An all-round radar on a spraying drone needs a housing that it can see through sideways. The radar, 84 mm across and 112 mm high, stands in the middle of a flat roof, which is the datum; four bosses for 3.5 mm tapping screws lie in the roof on a 126 mm circle. A camera cap goes on top with its rim at 156 mm: it is a rounded square, 106.6 mm outside and 101.55 mm inside with 30.8 mm inner corners, and four camera leads pass up into it. Sun, rain, pesticide mist and daily hosing are to be expected, for 20,000 drones a year.

Metal would blind the radar, so the housing is moulded in ASA, which passes its waves and stands the sun. An even 2.5 mm wall with no ribs in the radar's view treats all directions nearly alike. It still throws part of the wave back unless it is a whole number of half waves thick; at 77 GHz, two of them make about 2.3 mm in ASA. The wall must be matched to the radar's own frequency before the mould is cut; the model still has the unmatched 2.5 mm.

The plan is a rounded square, 112 mm at the foot. One degree of draft brings it to 106.6 mm at the top, flush with the cap. Beside the radar's top, at least 9 mm stay free all round.

A 5 mm high neck enters the cap and gives the joint a lap against water. Over this width each moulding scatters by about 0.2 mm either way, so with a play of only 0.1 mm in all, a neck could be 0.3 mm too wide for its cap. The neck is therefore 101.05 mm wide, 0.5 mm less than the cap's inside, which leaves 0.1 to 0.9 mm in all for a gap-filling adhesive. The top is open inside the neck, so the leads pass straight up.

At the foot, a low flange stiffens the rim. Four flat feet, 2.5 mm thick, reach out to the screws, which can then be driven from above, outside the wall. If the rim lay bare on the roof, a hose could drive water in under it to the radar, so an unbroken 3 mm bead of neutral silicone goes under the rim before the screws are driven. It needs about two days to cure before the first hosing, and has to be cut and laid anew whenever the housing comes off.

CAD program (build123d, mm):

```python
"""Turret. The radar's housing; z = 0 is the flat roof that it stands on."""

import math
from build123d import *

Z = Vector(0, 0, 1)
CUT = Mode.SUBTRACT
DRAFT = 1.5


def sin(degrees):
    return math.sin(math.radians(degrees))


def cos(degrees):
    return math.cos(math.radians(degrees))


def tan(degrees):
    return math.tan(math.radians(degrees))


def polar(radius, degrees, about=(0, 0)):
    return (about[0] + radius * cos(degrees), about[1] + radius * sin(degrees))


def ring_of(radius, count, start=0):
    return [polar(radius, start + 360 * k / count) for k in range(count)]


def facing(origin, normal):
    """A work plane through a point, square to a direction."""
    return Plane(origin=origin, z_dir=normal)


CAP_GAP = 0.5  # in all, since neck and cap each scatter by 0.2 either way
NOSE_WALL = 2.5
NOSE_TOP = 788
TURRET_W = 112
TURRET_R = 36
TURRET_SEAM = 944
TURRET_SCREWS = ring_of(63, 4)


def rect(length, width, r=0, at=((0, 0),), turn=0):
    with BuildSketch() as sketch:
        with Locations(*at):
            RectangleRounded(length, width, r, rotation=turn) if r else Rectangle(length, width, rotation=turn)
    return sketch.sketch


def disc(d, at=((0, 0),)):
    with BuildSketch() as sketch:
        with Locations(*at):
            Circle(d / 2)
    return sketch.sketch


def spokes(r0, r1, width, count, start=0, r=0):
    with BuildSketch() as sketch:
        with PolarLocations((r0 + r1) / 2, count, start):
            RectangleRounded(r1 - r0, width, r) if r else Rectangle(r1 - r0, width)
    return sketch.sketch


def prism(sketch, z0, z1, slope=DRAFT, on=Plane.XY):
    """The sketch at z0, extruded to z1; it narrows on the way by the draft angle."""
    pull = Z if z1 > z0 else -Z
    with BuildPart() as part:
        extrude(Pos(0, 0, z0) * sketch, abs(z1 - z0), dir=pull)
    solids = part.solids()
    if slope:
        sides = lambda solid: [f for f in solid.faces() if abs(f.normal_at().Z) < 0.5]
        solids = [s.draft(sides(s), facing((0, 0, z0), pull), slope) for s in solids]
    return Part([on.location * s for s in solids])


def pad(sketch, z0, z1, slope=DRAFT, on=Plane.XY):
    add(prism(sketch, z0, z1, slope, on))


def pocket(sketch, z0, z1, slope=DRAFT, on=Plane.XY):
    add(prism(sketch, z0, z1, slope, on), mode=CUT)


high = TURRET_SEAM - NOSE_TOP
neck = TURRET_W - 2 * high * tan(1) - 2 * NOSE_WALL - CAP_GAP
with BuildPart() as part:
    pad(rect(TURRET_W, TURRET_W, TURRET_R), 0, high, 1)
    pad(rect(TURRET_W + 6, TURRET_W + 6, TURRET_R + 3), 0, 3, 20)  # the rim is bedded on the roof in neutral silicone
    pad(spokes(50, 69, 13, len(TURRET_SCREWS), r=6), 0, 2.5)
    pad(rect(neck, neck, TURRET_R - (TURRET_W - neck) / 2), high, high + 5, 1)
    pocket(rect(TURRET_W - 2 * NOSE_WALL, TURRET_W - 2 * NOSE_WALL, TURRET_R - NOSE_WALL), 0, high - NOSE_WALL, 1)
    pocket(rect(neck - 4, neck - 4, TURRET_R - 7), high - NOSE_WALL, high + 6, 1)
    pocket(disc(3.8, TURRET_SCREWS), 0, 4, 0)

result = part.part
```
